Two 5.5 kg batteries, each 181 x 77 x 167 mm, stand end to end across the front of a mower and need a support between its side walls, whose inner faces are 594 mm apart. Take the surface under the batteries, at their common centre, as datum. On each wall, two M8 screws 29 mm ahead of and behind the centre, 36 mm up, hold the bearing plate of a lift shaft; the plate clamps against this part. A hold-down strap needs M5 threads 205 mm to each side, and a fuse holder needs two M4 threads 56 mm apart, 230 mm to the left. The mowing deck rises to 12 mm below the datum. Rough ground jolts the batteries with 3 g, in a damp bay. One per machine, 500 a year.

With only 12 mm below the batteries, the stiffness has to come from edges that turn upward. I fold all four sides up from one 2 mm DC01 blank, which leaves 10 mm above the raised deck.

The front and rear lips stand 16 mm above the floor and 81 mm apart, so the batteries have 2 mm on each side. At 3 g the load is 324 N and bends the tray by about 33 N m in the middle. Floor and lips together have a section modulus of 357 mm³, which gives 94 MPa.

The end flanges rise 54 mm and lie flat on the walls. Their 9 mm holes let the bearing plate's screws pass, so the flange is clamped as well as welded. Clinch nuts for strap and fuse go in from below, since 2 mm sheet is too thin to tap.

The model, in FreeCAD:

```python
"""Battery tray. Welded between the walls; its floor's top lies on z = 0."""

import FreeCAD as App
import Part
from FreeCAD import Vector

SIDES = (-1, 1)  # right, left
ENDS = (-1, 1)  # front, rear
SHEET = 2
PLATE = 3
CLEAR = {3: 3.4, 4: 4.5, 5: 5.5, 6: 6.6, 8: 9, 10: 11, 12: 13}  # clearance holes
BODY_X = 300  # outer face of a side wall
INSIDE_X = BODY_X - PLATE
CLINCH_D = {4: 5.4, 5: 6.4}
LIFT_Y = (-288, 245)
LIFT_Z = 276
FRONT_BOLTS, REAR_BOLTS, PLATE_W = (37, 95), (37, 67), 36  # bearing plates
BATTERY = (181, 77, 167)
TRAY_Z = 240
TRAY_LIP = 18
TRAY_Y = LIFT_Y[0] - sum(FRONT_BOLTS) / 2
BATTERY_X = BATTERY[0] / 2 + 0.1
CUSHION_SET = 8
STRAP_X = BATTERY_X + BATTERY[0] / 2 + CUSHION_SET
STRAP_SCREW = STRAP_X + 16
BATTERY_FUSE_X = 230
BATTERY_FUSE_PITCH = 56
BATTERY_FUSE_SCREWS = [(BATTERY_FUSE_X, k * BATTERY_FUSE_PITCH / 2) for k in (-1, 1)]


def rounded(length, half, bottom, top, r):
    """Block along x, centred on the z axis, with its two long bottom edges rounded."""
    block = Part.makeBox(length, 2 * half, top - bottom, Vector(-length / 2, -half, bottom))
    edges = [e for e in block.Edges
             if abs(e.CenterOfMass.z - bottom) < 1e-6 and abs(abs(e.CenterOfMass.y) - half) < 1e-6]
    return block.makeFillet(r, edges)


def channel(length, half, top):
    """Sheet bent to a U along x; the inside radius is the sheet's thickness."""
    outside = rounded(length, half, -SHEET, top, 2 * SHEET)
    return outside.cut(rounded(length, half - SHEET, 0, top, SHEET))


WALL_BOLTS = [(y + end * d, LIFT_Z) for y, end, bolts in zip(LIFT_Y, ENDS, (FRONT_BOLTS, REAR_BOLTS)) for d in bolts]

half, top = BATTERY[1] / 2 + 2 * SHEET, LIFT_Z + PLATE_W / 2 - TRAY_Z
lips = channel(2 * (INSIDE_X - 3 * SHEET), half, TRAY_LIP - SHEET)
ends = channel(2 * (half - 2 * SHEET - 1), INSIDE_X, top).rotated(Vector(0, 0, 0), Vector(0, 0, 1), 90)
tray = lips.fuse(ends).removeSplitter()

holes = [Part.makeCylinder(CLEAR[8] / 2, 2 * INSIDE_X, Vector(-INSIDE_X, y - TRAY_Y, z - TRAY_Z), Vector(1, 0, 0))
         for y, z in WALL_BOLTS[:2]]
holes += [Part.makeCylinder(CLINCH_D[5] / 2, SHEET, Vector(s * STRAP_SCREW, 0, -SHEET)) for s in SIDES]
holes += [Part.makeCylinder(CLINCH_D[4] / 2, SHEET, Vector(x, y, -SHEET)) for x, y in BATTERY_FUSE_SCREWS]
for hole in holes:
    tray = tray.cut(hole)

result = tray
Part.show(result)
```
